A gas cutting carriage needs the same small distance piece in two places, 12,000 a year in all.
- Two hold a pair of 3 mm heat shields apart, on M6 x 25 screws. At least 6 mm of air is wanted, and each screw must still enter its boss by 9 mm.
- Two sit under M6 wing screws on slit clamps. The wings' lower corners stand 13.6 mm from the screw's line and 6 mm above its foot; the round clamp body rises 10.6 mm above the seat there. The wings must turn freely.
- The wing screws' feet are 12 mm across and their seats 13 mm.
- Hand tightening pulls up to 2 kN.
- Sparks, heat and damp.

One length has to serve both places. The wings need more than 4.6 mm of lift, the shields at least 6 mm of air, and the shield screw allows 10 mm at most (25 − 6 − 9). I take 8 mm: the wings clear the clamp by 3.4 mm, and the shield screw enters its boss by 11 mm.

The outside is 12 mm, the same as the wing screw's foot and inside the 13 mm seat. The bore is 6.6 mm for M6. After 0.4 mm chamfers the ends keep about 64 mm² of face, so 2 kN presses with 31 MPa, which is little for steel.

It is a plain ring from free-cutting bar: turned, parted off and faced on the second end, then zinc plated against the damp.

The part in build123d (millimetres):

```python
"""Spacer."""

import math
from dataclasses import dataclass
from build123d import *

def tan(degrees):
    return math.tan(math.radians(degrees))


@dataclass(frozen=True)
class Round:
    """A turned shape about z: corners (diameter, z) from the bottom up; a third number is the radius of the arc that ends there."""

    outside: tuple
    inside: tuple = ()


def plain(d, z0, z1, chamfer=0.5):
    """The corners of one diameter with both ends chamfered."""
    return ((d - 2 * chamfer, z0), (d, z0 + chamfer), (d, z1 - chamfer), (d - 2 * chamfer, z1))


def bore(d, z0, z1):
    return ((d, z0), (d, z1))


SHIELD_GAP = 8  # of air between them
SPACER = Round(plain(12, 0, SHIELD_GAP, 0.4), bore(6.6, 0, SHIELD_GAP))


def frame(at, along, across=None):
    return Plane(Vector(at), x_dir=across, z_dir=along)


def level(z):
    return Plane.XY.offset(z)


def lathed(shape, plane=Plane.XY):
    """A turned shape about the plane's z."""
    inside = shape.inside or ((0, shape.outside[0][1]), (0, shape.outside[-1][1]))
    corners = [*shape.outside, *inside[::-1], shape.outside[0]]
    with BuildPart() as solid:
        with BuildSketch(Plane.XZ):
            with BuildLine():
                for (d0, z0, *_), (d1, z1, *radius) in zip(corners, corners[1:]):
                    if radius:
                        RadiusArc((d0 / 2, z0), (d1 / 2, z1), -radius[0])
                    elif math.hypot(d1 - d0, z1 - z0) > 1e-6:
                        Line((d0 / 2, z0), (d1 / 2, z1))
            make_face()
        revolve(axis=Axis.Z)
    return solid.part.moved(plane.location)


def drill(holes, where=Location()):
    """Takes the holes out of the piece that is being built."""
    cuts = []
    for hole in holes:
        mouth, lead = hole.tap or hole.d, 0 if hole.flat else 1.5
        corners = [(hole.countersink, 0), (mouth, (hole.countersink - mouth) / 2)] if hole.countersink else [(mouth, -lead)]
        if hole.tap:
            corners += [(hole.tap, hole.tap_depth), (hole.d, hole.tap_depth)]
        corners += [(hole.d, hole.depth), (0, hole.depth + (0 if hole.flat else hole.d / 2 / tan(59)))]
        cuts.append(lathed(Round(tuple(corners)), frame(hole.at, hole.along)).moved(where))
    if cuts:
        add(cuts, mode=Mode.SUBTRACT)


def hexagon(across, z0, z1):
    with BuildPart() as solid:
        with BuildSketch(level(z0)):
            RegularPolygon(across / 2, 6, major_radius=False)
        extrude(amount=z1 - z0)
    return solid.part


shape = SPACER
holes = ()
across = 0

with BuildPart() as piece:
    add(lathed(shape))
    if across:
        add(hexagon(across, shape.outside[0][1], shape.outside[-1][1]), mode=Mode.INTERSECT)
    drill(holes)

result = piece.part
```
